A camera hangs between two swinging supports, one on a motor and one on a free bearing. One part must fit both sides. Datum: the pitch axis and the camera's middle; x outwards along the axis, y backwards, z up.

- Shaft face at x = 80: 19.97 mm spigot, 5.5 mm high; four M4 × 16 cap screws on a 30 mm circle, needing 8 mm in the shaft. Heads are 7 mm across and 4 mm high.
- Two upright rods, 14.29 mm in diameter, at x = 40 and 66, y = 32. They must slide for balancing, then lock.
- The camera fills the space to x = 66.5 and back to y = 16.2.
- Stops: posts with 8 mm rubber sleeves, 38 mm from the axis, stand 77.3° one way and 137.3° the other from the line to the rods. Travel must end at 32° and 92°.
- Peak torque 1.1 N m; cradle 1.6 kg.
- 20 a year.

The part is an L: a plate on the shaft and a block behind the camera for the rods.

Screw length and camera both point to an 8 mm plate. It leaves 8 mm of thread in the shaft, and the heads end at x = 68, 1.5 mm from the camera. The stops fix the height: at contact each post's centre is 38 × sin 45.3° = 27 mm from the mid-plane, so the edges lie at 23 mm and the cheek is 46 mm high. It is symmetrical about that plane, so the same piece turned over fits the other side.

The rod seats are reamed to 14.4 mm through the full height, which guides the rods well. An M4 set screw from behind locks each one.

The inside corner has a 6.8 mm radius, as large as the screw heads allow. The cheek is milled from 6061-T6 block; the motor's peak torque puts only about 41 N on a stop.

The model, in CadQuery:

```python
"""Cradle cheek."""

import cadquery as cq

CLEAR = {3: 3.4, 4: 4.5, 5: 5.5, 6: 6.6}  # clearance holes, ISO 273 medium
PITCH = {3: 0.5, 4: 0.7, 5: 0.8, 6: 1, 8: 1.25, 12: 1.5, 20: 1}
FLANGE_BOLT_R = 15
SPIGOT_D = 20
TUBE_SEAT_D = 14.4
PITCH_FACE = 80
CHEEK_T, CHEEK_H, CHEEK_TIP_X = 8, 46, 28
ROD_XS = (40, 66)
ROD_Y = 32
ROD_BLOCK_YS = (21, 47)

inner, (near, far) = PITCH_FACE - CHEEK_T, ROD_BLOCK_YS

cheek = (
    cq.Workplane("XY")
    .polyline([
        (PITCH_FACE, -CHEEK_H / 2),
        (PITCH_FACE, far),
        (CHEEK_TIP_X, far),
        (CHEEK_TIP_X, near),
        (inner, near),
        (inner, -CHEEK_H / 2),
    ])
    .close()
    .extrude(CHEEK_H / 2, both=True)
)
cheek = cheek.edges("|Z").edges(cq.selectors.NearestToPointSelector((inner, near, 0))).fillet(6.8)
cheek = cheek.edges("|Z").edges("<X or >X or <Y").fillet(2)

# spigot bore and flange bolts
flange = cq.Workplane("YZ", origin=(PITCH_FACE, 0, 0))
cheek = (
    cheek.copyWorkplane(flange)
    .pushPoints([(0, 0)])
    .cskHole(SPIGOT_D, SPIGOT_D + 0.6, 90)
    .copyWorkplane(flange)
    .polarArray(FLANGE_BOLT_R, 45, 360, 4)
    .hole(CLEAR[4], CHEEK_T + 2)
)

# tube seats
cheek = (
    cheek.copyWorkplane(cq.Workplane("XY", origin=(0, 0, CHEEK_H / 2)))
    .pushPoints([(x, ROD_Y) for x in ROD_XS])
    .cskHole(TUBE_SEAT_D, TUBE_SEAT_D + 1, 90)
)

# tapped holes, through into the tube seats
cheek = (
    cheek.copyWorkplane(cq.Workplane("ZX", origin=(0, far, 0)))
    .pushPoints([(0, x) for x in ROD_XS])
    .hole(4, 9 + 2 * PITCH[4])
)

result = cheek
```
